A 12 mm pin sets the height of a planter's trash frame. It passes through a fixed side plate and a swinging arm, and this part must support its far end so that it isn't left overhanging.

Positions are from the arm's pivot, forward and up.
- Fixing: M12 bolts through spacers 20 mm in diameter at (43, 79) and (103, −45), which hold this part 14 mm from the side plate.
- Pin positions, radius and angle above forward: 93.5 mm at 25, 15, 5.5, −10, −23°; 75.5 at 20, 8, −12, −26°; 62.5 at −32°; 57 at 11, −16°; 51 at −42°.
- Keep clear of a 30 mm washer and bolt head at the pivot, and stay within 145 mm of it, where the arm bends inward.
- Pin force: 2.3 kN, shared with the side plate.
- A clip goes on the pin just beyond.

Yearly need: 400. Exposed to weather and soil.

With a support on each side of the arm the pin works in double shear, and this side sees about 1.2 kN. In 6 mm plate that is 1200 / (12 × 6) = 17 MPa under the pin, so a thicker plate would only add weight and use up pin length needed for the clip.

It is flat mild steel, laser cut and powder coated. All fifteen holes are 13 mm, for pin and bolts alike. Some leave only about 2 mm between them, so they are drilled to keep round edges, and drilled to the same pattern as the side plate so that the pin finds both.

The outline covers the holes and little else. Its rear edge stops short of the pivot washer. Its farthest corner is about 133 mm from the pivot before rounding, inside the arm's bend. A narrow neck reaches up to the top bolt. Bolting lets it come off when the arm has to be removed.

The part in FreeCAD (millimetres):

```python
"""Inner plate. The arm's pivot is at the origin; x runs rearward, so forward is -x, and y runs up."""

import math
import FreeCAD as App
import Part
from FreeCAD import Vector

INNER_T = 6
SPACERS = [(-43, 79), (-103, -45)]
SETTING_D = 13  # for the bent pin and the M12 spacer bolts, ISO 273 fine
SETTINGS = {93.5: (155, 165, 174.5, 190, 203), 75.5: (160, 172, 192, 206), 62.5: (212,), 57: (169, 196), 51: (222,)}


def around(radius, angle, centre=(0, 0)):
    return centre[0] + radius * math.cos(math.radians(angle)), centre[1] + radius * math.sin(math.radians(angle))


SETTING_HOLES = [around(r, a) for r, angles in SETTINGS.items() for a in angles]


def outline(corners, thickness):
    """A plate with a polygon of corners (x, y, radius) as its outline."""
    points = [Vector(x, y, 0) for x, y, radius in corners]
    plate = Part.Face(Part.makePolygon(points + points[:1])).extrude(Vector(0, 0, thickness))
    for x, y, radius in corners:
        middle = Vector(x, y, thickness / 2)
        edge = min(plate.Edges, key=lambda e: e.CenterOfMass.distanceToPoint(middle))
        plate = plate.makeFillet(radius, [edge])
    return plate


corners = [(-30, 92, 12.5), (-56, 92, 12.5), (-56, 55, 8), (-88, 72, 4), (-119, -60, 14), (-22, -49, 15), (-30, 25, 40)]
thickness = INNER_T

holes = [Part.makeCylinder(SETTING_D / 2, thickness + 2, Vector(x, y, -1)) for x, y in SPACERS + SETTING_HOLES]

result = outline(corners, thickness).cut(holes)
Part.show(result)
```
